In a log grapple's jaw, a bent 15 mm brace ends against the flat inner face of each 15 mm arm. That end is 44 mm high and lies 320 mm from the jaw's pivot. The arm becomes suddenly more flexible just beyond it, and logs bend it sideways both ways at every grab. Design the small reinforcement that follows the brace outward along the arm and eases this step. Logs slide along there, so it may stand out no more than 10 mm from the arm's face; 800 pieces a year are needed.

A step in stiffness at the end of a weld is where an arm that bends both ways would start to crack. The gusset is therefore a flat triangle lying on the arm: its broad side faces the end of the brace, and it narrows outward, so that the added stiffness fades over about 60 mm.

The broad side is about 44 mm high, like the brace's end. With 8 mm of thickness it stays inside the 10 mm allowed where logs slide, and adds half the arm's own thickness where it is needed.

All three corners are rounded, by 4 and 5 mm, so the weld can run round them without stopping. S355 is enough for a piece this lightly loaded, and laser cutting finishes it in one step.

CAD program (build123d, mm):

```python
"""Gusset."""

import math
from build123d import *

GUSSET_T, GUSSET = 8, [(326, -4, 4), (326, -50, 4), (398, -52, 5)]


def joined(spans):
    """A face from arcs (start, middle, end) and corners, with straight lines between them."""
    edges = []
    for this, following in zip(spans, spans[1:] + spans[:1]):
        if len(this) == 3:
            edges.append(Edge.make_three_point_arc(*this))
        if (following[0] - this[-1]).length > 1e-6:
            edges.append(Edge.make_line(this[-1], following[0]))
    face = Face(Wire(edges))
    return face if face.normal_at().Z > 0 else -face


def outline(corners):
    """A face from corners (x, y) or (x, y, fillet radius)."""
    points, spans = [Vector(*c[:2]) for c in corners], []
    for k, (point, corner) in enumerate(zip(points, corners)):
        radius = corner[2] if len(corner) > 2 else 0
        back, ahead = (points[k - 1] - point).normalized(), (points[(k + 1) % len(points)] - point).normalized()
        half = math.radians(back.get_angle(ahead)) / 2
        reach, crown = radius / math.tan(half), radius / math.sin(half) - radius
        spans.append((point + back * reach, point + (back + ahead).normalized() * crown, point + ahead * reach) if radius else (point,))
    return joined(spans)


with BuildPart() as gusset:
    extrude(outline(GUSSET), GUSSET_T)

result = gusset.part
```
